- Drives a bronze wheel at 90° and 32:1. The wheel has 32 teeth, module 1, 20° pressure angle and a throat for a 12 mm pitch diameter; centre distance 22.06 mm. Play at the teeth: 0.05 mm.
- The wheel must not be able to drive it back at rest.
- Positions along the shaft from the mesh, drive end positive: bearing 8 × 19 × 6 at 30 to 36, held both ways; spacer to 39; M8 × 1 nut to 43; pulley, bore 6, from 44 to 60, with two M3 set screws at 56.5, 90° apart.
- Tail bearing 8 × 16 × 5 at −30 to −25, fitted after the shaft and sprung toward the mesh.
- The shaft is wound in from the drive end through a 16 mm bore.
- A 2.5 mm hex key turns it from the drive end.
- Thrust: 75 N running, 311 N standing. Greased, 1,500 a year.

32:1 on 32 teeth means one start. With a 12 mm pitch diameter the lead angle is 4.8°, below the roughly 6° friction angle of greased steel on bronze, so the wheel shouldn't drive it at rest.

Sliding flanks need a hard, smooth surface, so the shaft is turned from 31CrMoV9, nitrided, ground on the journals and polished on the flanks. The thread is 14 mm over its crests, which passes the 16 mm bore, and is thinned by 0.05 mm for the play. Necks at the 9.5 mm root diameter let the threading tool run out at both ends.

An 11 mm shank gives the held bearing its shoulder. The tail journal is 7.99 mm, a slip fit, so that bearing can go on last and follow its spring. A groove separates the ground journal from the nut's thread.

Two flats 5 mm long take the set screws. The end has a hex socket 3 mm deep.

The model, in build123d:

```python
"""Worm. One right-hand start; a hex key in the drive end turns it by hand."""

from math import asin, ceil, cos, degrees, pi, radians, tan
from build123d import *

EDGE = 0.3
LEAD_IN = 0.5
CLOSE_SLIP = 0.01
LOCKED = (8, 19, 6)
TAIL = (8, 16, 5)
MODULE = 1
WORM_PITCH_D = 12
PRESSURE = 20
BACKLASH = 0.05
WORM_L = 22
LEAD_ANGLE = degrees(asin(MODULE / WORM_PITCH_D))  # under 5: at rest the wheel can't drive the worm; under vibration the motor must hold it
LEAD, FLANK = pi * MODULE / cos(radians(LEAD_ANGLE)), tan(radians(PRESSURE))
WORM_D = WORM_PITCH_D + 2 * MODULE
WORM_ROOT = WORM_PITCH_D - 2.5 * MODULE
GROOVE_FLOOR = LEAD / 2 + BACKLASH - 2.5 * MODULE * FLANK
RELIEF_W = 0.9
RELIEF = 0.2
NECK_END = 17.5
LOCKED_AT = 30
TAIL_AT = -25
PULLEY_AT = 44
SHAFT_END = 58.5
SHANK_D = 11
NUT_RELIEF_D = 6.6
NUT_RELIEF_W = 1.5
PULLEY_BORE = 6
FLAT = 0.4
FLAT_L = 5
SOCKET = 2.5
SOCKET_DEPTH = 3
SET_SCREW_ANGLES = (-90, 0)


def seat(d, shoulder, way):
    """Corners of the grinding relief where a seat that runs `way` along z meets its shoulder."""
    z = shoulder - way * RELIEF_W
    return [(d, z, 0), (d - 2 * RELIEF, z, 0), (d - 2 * RELIEF, shoulder, 0)][::way]


WORM_TAIL, CAP_AT = TAIL_AT - TAIL[2] - 1, LOCKED_AT + LOCKED[2]
JOURNAL_END = CAP_AT + 1
RUN_OUT = (WORM_D - WORM_ROOT) / 2
WORM_TURNS = ceil((WORM_L / 2 + RUN_OUT) / LEAD)  # on each side of the mesh
NECK = [(WORM_ROOT, WORM_L / 2 + RUN_OUT, 0), (WORM_ROOT, NECK_END, 0), (SHANK_D, NECK_END + RUN_OUT, 0)]
WORM = [  # the tail journal slips out of its bearing, so that the worm can be wound out again
    (0, WORM_TAIL, 0), (TAIL[0] - CLOSE_SLIP, WORM_TAIL, LEAD_IN), *seat(TAIL[0] - CLOSE_SLIP, TAIL_AT, 1), (WORM_ROOT, TAIL_AT, 0),
    (WORM_ROOT, -WORM_L / 2 - RUN_OUT, 0), (WORM_D, -WORM_L / 2, 0), (WORM_D, WORM_L / 2, 0), *NECK,
    (SHANK_D, LOCKED_AT, 0), *seat(LOCKED[0], LOCKED_AT, -1), (LOCKED[0], JOURNAL_END, EDGE), (NUT_RELIEF_D, JOURNAL_END, 0),
    (NUT_RELIEF_D, JOURNAL_END + NUT_RELIEF_W, 0), (LOCKED[0], JOURNAL_END + NUT_RELIEF_W, 0), (LOCKED[0], PULLEY_AT, LEAD_IN),
    *seat(PULLEY_BORE - CLOSE_SLIP, PULLEY_AT, -1), (PULLEY_BORE - CLOSE_SLIP, SHAFT_END, EDGE), (0, SHAFT_END, 0),
]
UP = (Align.CENTER, Align.CENTER, Align.MIN)


def section(corners):
    with BuildSketch(Plane.XZ) as half:
        Polygon(*[(d / 2, z) for d, z, _ in corners], align=None)
        for d, z, edge in corners:
            if edge:
                chamfer(half.vertices().sort_by_distance((d / 2, z, 0))[0], edge)
    return half.sketch


def across(x, y, z, way=-1):
    """A place whose z axis points along -x, or with way = 1 along +x."""
    return Pos(x, y, z) * Rot(0, 90 * way, 0)


def radial(r, angle, z):
    """A place whose z axis points away from the z axis."""
    return Rot(0, 0, angle) * across(r, 0, z, 1)


r0, r1 = WORM_ROOT / 2, WORM_D / 2 + 0.1
mouth = GROOVE_FLOOR + 2 * (r1 - r0) * FLANK
with BuildPart() as turn:
    with BuildSketch(Plane.XZ):
        Polygon((r0 + 0.01, -GROOVE_FLOOR / 2), (r1, -mouth / 2), (r1, mouth / 2), (r0 + 0.01, GROOVE_FLOOR / 2), align=None)
    sweep(path=Edge.make_helix(LEAD, LEAD, r0), is_frenet=True)
with BuildPart() as worm:
    revolve(section(WORM), Axis.Z)
    for i in range(-WORM_TURNS, WORM_TURNS):
        add(Pos(0, 0, i * LEAD) * Rot(0, 0, -90) * turn.part, mode=Mode.SUBTRACT)
    with Locations([radial(PULLEY_BORE / 2 - FLAT, angle, SHAFT_END) for angle in SET_SCREW_ANGLES]):
        Box(2 * FLAT_L, PULLEY_BORE, 1, align=UP, mode=Mode.SUBTRACT)
    with BuildSketch(Plane.XY.offset(SHAFT_END)):
        RegularPolygon(SOCKET / 2, 6, major_radius=False)
    extrude(amount=-SOCKET_DEPTH, mode=Mode.SUBTRACT)
    with Locations((0, 0, SHAFT_END)):
        Hole(SOCKET / 2, SOCKET_DEPTH + 1)

result = worm.part
```
